The drive sprocket of a tracked mower sits on a 25 mm gearbox shaft that needs support at its outer end. Design the piece that carries the outer bearing from the track frame.

Datum: the sprocket's axis, and the outer face of the frame's side wall. On that wall are two M10 points, 205 and 155 mm ahead of the axis and 89 mm below it, and an M12 roller axle end 75 mm ahead and 133 mm below. The bearing is a two-bolt flange unit that sits inboard of the datum face, with M12 bolts 49.5 mm ahead of and behind the axis. A 30 mm washer on the shaft's end pokes out through the same plane.

The track pulls the bearing forward with up to 3 kN. The track's edge is 15 mm outboard of the wall, and M12 heads, 7.5 mm high, must stay inside it. Mud and water everywhere. 400 a year, for both sides.

All fixing points lie in one plane, so a flat plate does the job, and the same plate fits left and right. It is laser cut from S235 with no bends.

The track's edge allows 7.5 mm of thickness under the bolt heads; I take 6 mm. With 3 kN at the bearing, 104 mm above the middle of the three frame bolts, the hardest loaded bolt sees about 2.4 kN. On a 10 mm bolt in 6 mm plate that is 40 MPa of bearing pressure.

The outline is drawn tight round the bolts, with at least 18 mm from hole centre to edge. Using the roller's axle bolt as the third point spreads the group 80 mm to the rear and 44 mm downwards, which resists the tilting moment better than the two M10 bolts alone.

A 40 mm hole clears the shaft washer by 5 mm all round and lets a socket reach its bolt. There is also a 64 mm opening between the fixings.

The part in build123d (millimetres):

```python
"""Bearing stay."""

import math
from build123d import *

SIDES = (-1, 1)
BAND = 18
TREAD_H = 18
TRACK_TOP = 328  # inner face of the top run
WHEEL_D = 130  # one forged wheel serves rollers, idlers and carrier rollers
ROLLER_YS = (-335, -20, 295, 610)  # the last stands far back, against rearing on a climb
ROLLER_Z = TREAD_H + BAND + WHEEL_D / 2
PLATE_T = 6
SPROCKET_Y = 685
SPROCKET_SEAT = 94  # radius of the track's inner face on the sprocket
SPROCKET_Z = TRACK_TOP - SPROCKET_SEAT
UNIT_BOLTS = 99
STAY_BOLT_YS, STAY_BOLT_Z = (480, 530), 145  # the last roller's axle bolt is the third
CLEAR = {3: 3.2, 4: 4.5, 5: 5.5, 6: 6.6, 8: 9, 10: 11, 12: 13, 16: 17}


def polar(r, degrees, about=(0, 0)):
    return (about[0] + r * math.cos(math.radians(degrees)), about[1] + r * math.sin(math.radians(degrees)))


def heading(a, b):
    return math.degrees(math.atan2(b[1] - a[1], b[0] - a[0]))


def upward(face):
    return face if face.normal_at().Z > 0 else -face


def tangents(circles):
    """For each circle (x, y, r) of a counterclockwise round: the angles at which a band meets and leaves it."""
    leave = [heading(a, b) - math.degrees(math.acos((a[2] - b[2]) / math.dist(a[:2], b[:2]))) for a, b in zip(circles, circles[1:] + circles[:1])]
    return [(a, a + (b - a) % 360) for a, b in zip(leave[-1:] + leave[:-1], leave)]


def wrapped(circles, grow=0):
    """The face inside a band that is drawn tight round circles."""
    ends = [[polar(c[2] + grow, a + (b - a) * k / 2, c) for k in range(3)] for c, (a, b) in zip(circles, tangents(circles))]
    arcs = [Edge.make_three_point_arc(*e) for e, c in zip(ends, circles) if c[2] + grow]
    return upward(Face(Wire(arcs + [Edge.make_line(e[2], f[0]) for e, f in zip(ends, ends[1:] + ends[:1])])))


def plate(face, t, holes=()):
    """A flat piece t thick, with holes (diameter, places)."""
    with BuildPart() as piece:
        with BuildSketch():
            add(face)
            for d, places in holes:
                with Locations(*places):
                    Circle(d / 2, mode=Mode.SUBTRACT)
        extrude(amount=t)
    return piece.part


bolts = [(y - SPROCKET_Y, STAY_BOLT_Z - SPROCKET_Z) for y in STAY_BOLT_YS]
unit = [(s * UNIT_BOLTS / 2, 0) for s in SIDES]
roller = (ROLLER_YS[-1] - SPROCKET_Y, ROLLER_Z - SPROCKET_Z)
face = wrapped([(*unit[1], 22), (-15, 12, 30), (*bolts[0], 18), (*roller, 20)])

result = plate(face, PLATE_T, [(CLEAR[10], bolts), (CLEAR[12], [*unit, roller]), (40, [(0, 0)]), (64, [(-80, -66)])])
```
